- Sheet for the two 14 mm rotor cores of a hybrid stepper motor with 200 steps a turn; 648,000 a year.
- Runs in a 32 mm stator bore whose teeth stand at 7.2° pitch. The radial gap is to be 0.07 mm.
- Pressed on a shaft with a 10.04 mm knurl.
- A ring magnet, 29 mm outside and 10.5 mm inside, lies between the cores and drives flux through them along the shaft.
- The second core's teeth must stand half a pitch, 3.6°, round from the first's. Both cores come from one tool, and one jig sets their angle.
- The sheets of a core must hold together before they reach the shaft.

Fifty teeth match the stator's 7.2° pitch and give a step of a quarter pitch, 1.8°. The sheet is 0.5 mm M400-50A from a progressive die, 28 to a core with the pierced end sheet.

The half-pitch offset is built into the jig holes. Two 2.5 mm holes on radius 9.5 lie a quarter pitch off a tooth's centre. Turn one core over on the same pins and its teeth move from a quarter pitch on one side to a quarter on the other: 3.6°, with no second tool.

On the ground rotor the tooth gaps are 1.2 mm wide and 1 mm deep, which leaves teeth about 0.8 mm wide at the rim. Four half-sheared pegs, 0.25 mm high and 0.02 mm over their pits, lock sheet to sheet. The 31.86 mm diameter is ground on the shaft, because a 0.07 mm gap can't absorb the scatter of stacked edges. The sheet is therefore punched at 32.06 mm, 0.1 mm a side for grinding: a die cut to the finished size would leave nothing to grind, and give a rotor under 31.86 mm and too wide a gap. The roots of the tooth gaps are set from the ground rim, so the gaps are 1.1 mm deep in the sheet and 1 mm after grinding. The designer of the pierced end sheet is asked for the same 32.06 mm rim, since the whole core is ground together.

The model, in FreeCAD:

```python
"""Rotor lamination."""

import math
import FreeCAD as App
import Part
from FreeCAD import Vector

SHEET = 0.5
TEETH = 50
TOOTH_PITCH = 360 / TEETH
BORE_D, AIR_GAP = 32, 0.07
GAP_W, GAP_ROOT_W, GAP_DEPTH, GAP_R = 1.2, 0.9, 1, 0.35  # between teeth
LOCK_D = 1.5
LOCK_GRIP = 0.02
LOCK_H = 0.25
ROTOR_LOCK_R = 9.5
ROTOR_D = BORE_D - 2 * AIR_GAP  # as ground on the shaft; the tooth gaps are set from it
GRIND_STOCK = 0.1  # left on the rim, a side
CORE_BORE = 10
JIG_D, JIG_R = 2.5, 9.5  # a quarter pitch off a tooth: the core that is turned over stands half a pitch on


def polar(radius, angle):
    return radius * math.cos(math.radians(angle)), radius * math.sin(math.radians(angle))


def tooth_gap(radius, way, over=0.3):
    """The gap between two teeth, on +x, cut outward (way = 1) or inward (-1) from that radius."""
    tip = GAP_W / 2 + over * (GAP_W - GAP_ROOT_W) / 2 / GAP_DEPTH
    root_x = radius + way * GAP_DEPTH
    tip_x = radius - way * over
    points = [
        Vector(root_x, -GAP_ROOT_W / 2, 0),
        Vector(tip_x, -tip, 0),
        Vector(tip_x, tip, 0),
        Vector(root_x, GAP_ROOT_W / 2, 0),
    ]
    gap = Part.Face(Part.makePolygon(points + points[:1])).extrude(Vector(0, 0, SHEET))
    corners = [
        e for e in gap.Edges
        if abs(e.CenterOfMass.z - SHEET / 2) < 1e-4 and abs(e.CenterOfMass.x - root_x) < 1e-4
    ]
    return gap.makeFillet(GAP_R, corners)


ROTOR_LOCKS = [polar(ROTOR_LOCK_R, 45 + 90 * k) for k in range(4)]
JIG_HOLES = [(0, JIG_R), (0, -JIG_R)]
ROTOR_GAP_ANGLES = [TOOTH_PITCH * (k + 1 / 4) for k in range(TEETH)]

gap = tooth_gap(ROTOR_D / 2, -1)
cuts = [gap.rotated(Vector(0, 0, 0), Vector(0, 0, 1), a) for a in ROTOR_GAP_ANGLES]
cuts.append(Part.makeCylinder(CORE_BORE / 2, SHEET))
cuts += [Part.makeCylinder(JIG_D / 2, SHEET, Vector(x, y, 0)) for x, y in JIG_HOLES]
cuts += [Part.makeCylinder(LOCK_D / 2, LOCK_H, Vector(x, y, 0)) for x, y in ROTOR_LOCKS]

sheet = Part.makeCylinder(ROTOR_D / 2 + GRIND_STOCK, SHEET).cut(cuts)
sheet = sheet.fuse([
    Part.makeCylinder((LOCK_D + LOCK_GRIP) / 2, LOCK_H, Vector(x, y, SHEET)) for x, y in ROTOR_LOCKS
])

result = sheet.removeSplitter()
Part.show(result)
```
